This plate closes the far side of a wet-pipe crawler's head and holds the joint behind it. Positions are x/y in mm, x rearward; the joint axis is at 120/0.

The housing's opening spans x 24.5–103.6, y −1.5–36.3. Its gasket channel has no inner wall. M2 threads: 36.5/35.2, 73.5/35.2, 101/−4.2, and, in the nose that continues the housing from x 22 to −7.5, 18/35.2, 18/−0.2, 1.5/−0.4. Pins, 2.5 mm: 41.3/35.8, 96.8/−4. Shafts end in 4×8×2 bearings at 95.1/6.7 and 86.2/18; three wires, 4.1 mm wide together, pass between them to the axis and coil round it in a room 22 mm across. The lower shaft's 16 mm motor lies ahead of its bearing, up to x 82.1, and stands 0.5 mm past the housing face.

A flanged 14 mm spigot enters from outside on the axis, with M2 screws at radius 13.3 (60°, 135°, 225°) and a 2 mm index pin at 90°. The next section's 3 mm stop pin, radius 13.5, reaches 2.9 mm past the housing face. Its travel ends at −102° and +8°, under 12.8 N m. Twenty yearly.

Bearings, wires and a gasket edge all need depth on the inner face, so I mill the plate from 6061 and anodise it black. It is 3.5 mm thick: a 2 mm bearing seat with 0.4 mm relief still leaves 1.1 mm.

A lip 0.9 mm wide and 1.5 mm high follows the opening 0.1 mm inside its edge and gives the gasket its missing inner wall. Inside the lip, ahead of the bearings, the plate is recessed 2 mm, which leaves 1.5 mm.

The wire groove is 5 mm wide and 2 mm deep. It runs midway between the bearings, 14.4 mm apart, and keeps 0.7 mm of wall to each seat. Where it crosses the gasket it widens to 5.6 mm and deepens to 2.2 mm for a grommet, which leaves 0.57 mm to the lower bearing's seat.

The stop is a 3.2 mm arc notch, open to the rim. 12.8 N m at 13.5 mm is 950 N; over 3 × 2.9 mm that is 109 MPa, well below 6061's yield. The end round the axis has a radius of 15.5 mm, enough to hold the notch and the screws.

The part in CadQuery (millimetres):

```python
"""Head far plate. Its inner face, against the housing, lies at z = -22; outside is toward -z."""

from math import asin, atan2, cos, degrees, hypot, radians, sin, sqrt, tan
import cadquery as cq

PITCH = 120
HEAD_FOLD = (-50, 60)  # degrees of fold between the stops
AXLE = (PITCH, 0)
TOP, BOTTOM, HALF = 39, -4, 22
PROUD = 0.5  # the plates stand this far beyond the housing
PLATE = 3.5
REAR_CREASE = 74.5
BELLY = 80
REAR_TOP = (112, 11.6)
REAR_BOTTOM = (112, -8.3)
FAR_END_R = 15.5
HEAD_FRONT = 22
EDGE, LEAD_IN = 0.4, 0.3
CORNER = 4.2
LIP_W = 0.9
LIP_H = 1.5
LIP_PLAY = 0.1
M2 = 2
M2_CLEAR = 2.2
M2_SINK = 4.6
DOWEL = 2.5
PIN_FIT = 0.02
EASY_DOWEL = DOWEL + PIN_FIT
SMALL_PIN = 2
FAR_SCREWS = [(36.5, 35.2), (73.5, 35.2), (101, -4.2), (25.5, -5.2)]
FAR_DOWELS = [(41.3, 35.8), (96.8, -4)]
NOSE_SCREWS = [(18, 35.2), (18, -0.2), (1.5, -0.4)]
FLANGE_R = 13.5
STOP_PIN = 3
STOP_SLOT = 3.2
STOP_LOW = -52
ARBOR_PILOT = 14
INDEX_AT = 90
FAR_SCREW_R = 13.3
FAR_CAP_SCREWS = [135, 225, 300]
TIP_BEARING = (4, 8, 2)
RELIEF = 0.4
PRESS = 0.01
MODULE = 0.6
RING_TEETH = 62
PINION_TEETH = 24
CENTRES, IDLER_CENTRES = MODULE * (RING_TEETH + PINION_TEETH) / 2, MODULE * PINION_TEETH
DRIVE_Y = 6.7
UPPER_Y = 18
SHAFT = (PITCH - sqrt(CENTRES**2 - DRIVE_Y**2), DRIVE_Y)
UPPER = (SHAFT[0] - sqrt(IDLER_CENTRES**2 - (UPPER_Y - DRIVE_Y) ** 2), UPPER_Y)
NOSE_X, NOSE_STEP, NOSE_LEDGE, NOSE_CHIN, NOSE_INSET = -7.5, 1, 26, 7.5, 0.8
LANES = [(5.7, 1.3, "red plastic"), (7.05, 1.3, "black plastic"), (8.4, 1.4, "grey plastic")]  # distance from the axle where it enters and leaves a joint, diameter and colour of each wire
LANE, GROOVE_W, GROOVE_DEPTH, GROOVE_R, GROOVE_START, GROOVE_RUN = LANES[1][0], 5, 2, IDLER_CENTRES / 2, 225, 8
CHAMBER_D = 22
GROMMET_SEAT = 5.6
GROMMET_PROUD = 0.2
GROOVE_SEAL_T = 2.4
GROOVE_SEAL_RUN = (0.8, 8)
WIRE_IN = -degrees(atan2(DRIVE_Y, PITCH - SHAFT[0]) + asin((GROOVE_R + LANE) / CENTRES))


def polar(r, angle, centre=(0, 0)):
    return (centre[0] + r * cos(radians(angle)), centre[1] + r * sin(radians(angle)))


FAR_CAP_HOLES = [polar(FAR_SCREW_R, a) for a in FAR_CAP_SCREWS]
FAR_END_HOLES, INDEX_HOLE = [(PITCH + x, -y) for x, y in FAR_CAP_HOLES], polar(FAR_SCREW_R, INDEX_AT, AXLE)
IDLER_LINE = degrees(atan2(UPPER_Y - DRIVE_Y, UPPER[0] - SHAFT[0]))


def level(z):
    return cq.Workplane("XY", origin=(0, 0, z))


def outline(z, *points):
    """A closed wire at level z through (x, y) and (x, y, corner radius)."""
    wire = level(z)
    for i, (x, y, *radius) in enumerate(points):
        corner = cq.Vector(x, y)
        start = corner
        if radius:
            r = radius[0]
            before = (cq.Vector(*points[i - 1][:2]) - corner).normalized()
            after = (cq.Vector(*points[(i + 1) % len(points)][:2]) - corner).normalized()
            half = before.getAngle(after) / 2
            start = corner + before * (r / tan(half))
            middle = corner + (before + after).normalized() * (r / sin(half) - r)
            end = corner + after * (r / tan(half))
        wire = wire.lineTo(start.x, start.y) if i else wire.moveTo(start.x, start.y)
        if radius:
            wire = wire.threePointArc((middle.x, middle.y), (end.x, end.y))
    return wire.close()


def bore(points, d, z, depth, mouth=0):
    """Holes from level z, up for a positive depth and down for a negative one; mouth is the diameter of a 90 degree sink."""
    way = cq.Vector(0, 0, 1 if depth > 0 else -1)
    sink = (mouth - d) / 2 if mouth else 0
    tool = cq.Solid.makeCylinder(d / 2, abs(depth) - sink, way * sink, way)
    if mouth:
        tool = tool.fuse(cq.Solid.makeCone(mouth / 2, d / 2, sink, cq.Vector(0, 0, 0), way))
    return cq.Workplane("XY").newObject([tool.moved(cq.Location(cq.Vector(x, y, z))) for x, y in points])


POCKET_TOP = 32
POCKET_ROOF_Y = 36.3
POCKET_FLOOR = -1.5
BOSS_X = 87.2
HEAD_WALL = 2.5
ROOF_FRONT, ROOF_REAR, ROOF_RUN = 46.7, 68, 3.5  # where the opening's roof is raised, to clear sockets on the circuit board inside
POCKET_ROOF = [(ROOF_REAR + ROOF_RUN, POCKET_TOP, 2), (ROOF_REAR, POCKET_ROOF_Y, CORNER), (ROOF_FRONT, POCKET_ROOF_Y, CORNER), (ROOF_FRONT - ROOF_RUN, POCKET_TOP, 2)]
POCKET_REAR = [(BOSS_X, POCKET_FLOOR, CORNER), (100.5, 0.2, 6.5), (104.2, 13.9, CORNER), (79.5, POCKET_TOP, CORNER)]  # round the gears on the two shafts
RECESS_REAR = [(83.4, POCKET_FLOOR, CORNER), (83.4, 11.5, CORNER), (81.8, 14.5, 2), (81.8, POCKET_TOP, CORNER)]
HEAD_POCKET_NOSE = [(HEAD_FRONT + HEAD_WALL, POCKET_TOP, CORNER), (HEAD_FRONT + HEAD_WALL, POCKET_FLOOR, CORNER)]


def rear_edge(proud=0):
    return [(BELLY, BOTTOM - proud, 10), REAR_BOTTOM, REAR_TOP, (REAR_CREASE - proud, TOP + proud, 6)]


def nose_edge():
    x, step = NOSE_X - NOSE_INSET, NOSE_STEP - NOSE_INSET
    return [(step, TOP + PROUD, 3), (step, NOSE_LEDGE + 1.5, 2.1), (x, NOSE_LEDGE, 0.8), (x, NOSE_CHIN - 0.5, 1), (step, BOTTOM - PROUD, 3)]


GROOVE_BEND, GROMMET_FLOOR = polar(GROOVE_R, 90 + WIRE_IN, SHAFT), GROMMET_PROUD - HALF - GROOVE_SEAL_T


def wire_groove():
    """Between the two tip bearings and down to the axle."""
    start, middle = polar(GROOVE_R, GROOVE_START, UPPER), polar(GROOVE_R, IDLER_LINE, SHAFT)
    return (
        level(-HALF - GROOVE_DEPTH)
        .moveTo(*polar(GROOVE_RUN, GROOVE_START - 90, start))
        .lineTo(*start)
        .threePointArc(polar(GROOVE_R, (GROOVE_START + IDLER_LINE + 180) / 2, UPPER), middle)
        .threePointArc(polar(GROOVE_R, (IDLER_LINE + 90 + WIRE_IN) / 2, SHAFT), GROOVE_BEND)
        .lineTo(*polar(LANE, WIRE_IN - 90, AXLE))
        .wire()
        .offset2D(GROOVE_W / 2)
        .extrude(GROOVE_DEPTH + LIP_H)
    )


def grommet_seat():
    (start, end), half, r = GROOVE_SEAL_RUN, GROMMET_SEAT / 2, 1.1
    return (
        outline(0, (start - r / 2, -half, r), (end + r / 2, -half, r), (end + r / 2, half, r), (start - r / 2, half, r))
        .extrude(GROOVE_SEAL_T + LIP_H)
        .rotate((0, 0, 0), (0, 0, 1), WIRE_IN)
        .translate((*GROOVE_BEND, GROMMET_FLOOR))
    )


def stop_notch():
    """The stop pin's notch in the rim."""
    play = degrees((STOP_SLOT - STOP_PIN) / 2 / FLANGE_R)
    start, end = STOP_LOW + HEAD_FOLD[0] + play, STOP_LOW + HEAD_FOLD[1] - play
    middle, half = (start + end) / 2, STOP_SLOT / 2
    inner, outer = FLANGE_R - half, FLANGE_R + half
    fan = [polar(2 * FAR_END_R, start + k * (end - start) / 3, AXLE) for k in range(4)]
    sector = (
        outline(-HALF - PLATE, AXLE, *fan)
        .extrude(PLATE)
        .cut(level(-HALF - PLATE).center(*AXLE).circle(FLANGE_R).extrude(PLATE))
    )
    slot = (
        level(-HALF - PLATE)
        .moveTo(*polar(outer, start, AXLE))
        .threePointArc(polar(outer, middle, AXLE), polar(outer, end, AXLE))
        .threePointArc(polar(half, end + 90, polar(FLANGE_R, end, AXLE)), polar(inner, end, AXLE))
        .threePointArc(polar(inner, middle, AXLE), polar(inner, start, AXLE))
        .threePointArc(polar(half, start - 90, polar(FLANGE_R, start, AXLE)), polar(outer, start, AXLE))
        .close()
        .extrude(PLATE)
    )
    return sector.union(slot)


pocket = [*POCKET_REAR, *POCKET_ROOF, *HEAD_POCKET_NOSE]
recess = [*RECESS_REAR, *POCKET_ROOF, *HEAD_POCKET_NOSE]  # what the lip would shut in if it ended at the land of the tip bearings
screws = FAR_SCREWS[:3] + NOSE_SCREWS
dowels = FAR_DOWELS


def at_round_end(edge):
    """Whether an edge is one of the two inside corners beside the round end."""
    c = edge.Center()
    return abs(hypot(c.x - AXLE[0], c.y - AXLE[1]) - FAR_END_R) < 1e-3 and abs(c.y - AXLE[1]) > 1


plate = (
    outline(-HALF - PLATE, *nose_edge(), *rear_edge(PROUD))
    .extrude(PLATE)
    .union(level(-HALF - PLATE).center(*AXLE).circle(FAR_END_R).extrude(PLATE))
    .edges("|Z")
    .filter(at_round_end)
    .fillet(1.6)
)

lip = (
    outline(-HALF, *pocket)
    .offset2D(-LIP_PLAY)
    .extrude(LIP_H)
    .cut(outline(-HALF, *pocket).offset2D(-LIP_PLAY - LIP_W).extrude(LIP_H))
)
plate = plate.union(lip)
plate = plate.cut(outline(-HALF, *recess).offset2D(-LIP_PLAY - LIP_W).extrude(-GROOVE_DEPTH))

plate = (
    plate.cut(stop_notch())
    .cut(bore([AXLE], ARBOR_PILOT, -HALF - PLATE, PLATE, ARBOR_PILOT + 2 * LEAD_IN))
    .cut(bore([AXLE], CHAMBER_D, -HALF, -GROOVE_DEPTH))
    .cut(bore(FAR_END_HOLES, M2, -HALF, -PLATE))
    .cut(bore([INDEX_HOLE], SMALL_PIN - PIN_FIT, -HALF, -PLATE))
    .cut(bore([SHAFT, UPPER], TIP_BEARING[1] - PRESS, -HALF, -TIP_BEARING[2], TIP_BEARING[1] + EDGE))
    .cut(bore([SHAFT, UPPER], TIP_BEARING[1] - 1.5, -HALF, -TIP_BEARING[2] - RELIEF))
    .cut(wire_groove())
    .cut(grommet_seat())
    .cut(bore(screws, M2_CLEAR, -HALF - PLATE, PLATE, M2_SINK))
    .cut(bore(dowels, EASY_DOWEL, -HALF, -PLATE, DOWEL + EDGE))
)

result = plate
```
